Background: the wheels of a 550 kg robot hang under its chassis on welded brackets. Each bracket is a level head plate with an upright below it that carries the gearbox. Two of these parts stiffen the corner between them, on the inboard side.

Datum: the corner where the head's underside meets the upright's inner face.

- The head runs 84 mm inboard from the corner.
- The upright runs 144.5 mm down and is 120 mm wide.
- A gearbox 80 mm in diameter sticks out inboard from the middle of the upright's width, its axis 84.5 mm down. Each part stands beside it.
- On the gearbox's side of each part, a tapped M5 hole for the mudguard comes through the upright, 18.5 mm down and 42 mm from the middle of its width.
- The wheel pushes up with 1.35 kN, 68 mm outboard of the corner.
- Sideways travel adds 800 N at the floor, 186 mm below the corner.
- Splashed and dusty. 800 a year.

Both loads together open the corner with 1,350 × 0.068 + 800 × 0.186 = 241 N m, or 120 N m for each of the two parts. A triangle takes that as a pull or push along its sloping side.

It is laser-cut from 8 mm S235, which welds to the bracket without trouble. The legs are 84 mm down the upright and 80 mm along the head, so 4 mm of the head stays free for the weld's end. Eight millimetres fits between gearbox and upright edge with 6 mm on each side for a fillet. The mudguard's hole comes within 1.5 mm of the part, so the fillet on that face starts 25 mm below the corner.

The middle carries little and is cut out, with 4 mm corner radii. That leaves strips about 12 mm wide. The sloping one lies 57 mm from the corner and sees 2.1 kN on 97 mm², about 22 MPa. Both tips end 8 mm blunt, so the weld doesn't burn them away. A sharp square corner would ride on the weld between head and upright: on a fillet with 6 mm legs, the part would stand 3 mm off both plates. So 8 mm comes off it at 45 degrees, which clears that fillet by 1.4 mm and leaves 13 mm of steel to the cut-out.

The part in CadQuery (millimetres):

```python
"""Gusset. Its square corner, cut off to clear a weld, at the origin; x points up and z outboard, so it runs down the upright along -x and along the head toward -z."""

import cadquery as cq

GUSSET_T = 8
GUSSET_H = 84
GUSSET_L = 80
GUSSET_SNIPE = 8  # off the square corner, for the weld between head and upright

window = (
    cq.Workplane("XZ")
    .polyline([(-12, -12), (-GUSSET_H + 22, -12), (-12, -GUSSET_L + 21)])
    .close()
    .extrude(GUSSET_T / 2, both=True)
    .edges("|Y")
    .fillet(4)
)

result = (
    cq.Workplane("XZ")
    .polyline([(-GUSSET_SNIPE, 0), (-GUSSET_H, 0), (-GUSSET_H, -8), (-8, -GUSSET_L), (0, -GUSSET_L), (0, -GUSSET_SNIPE)])
    .close()
    .extrude(GUSSET_T / 2, both=True)
    .cut(window)
)
```
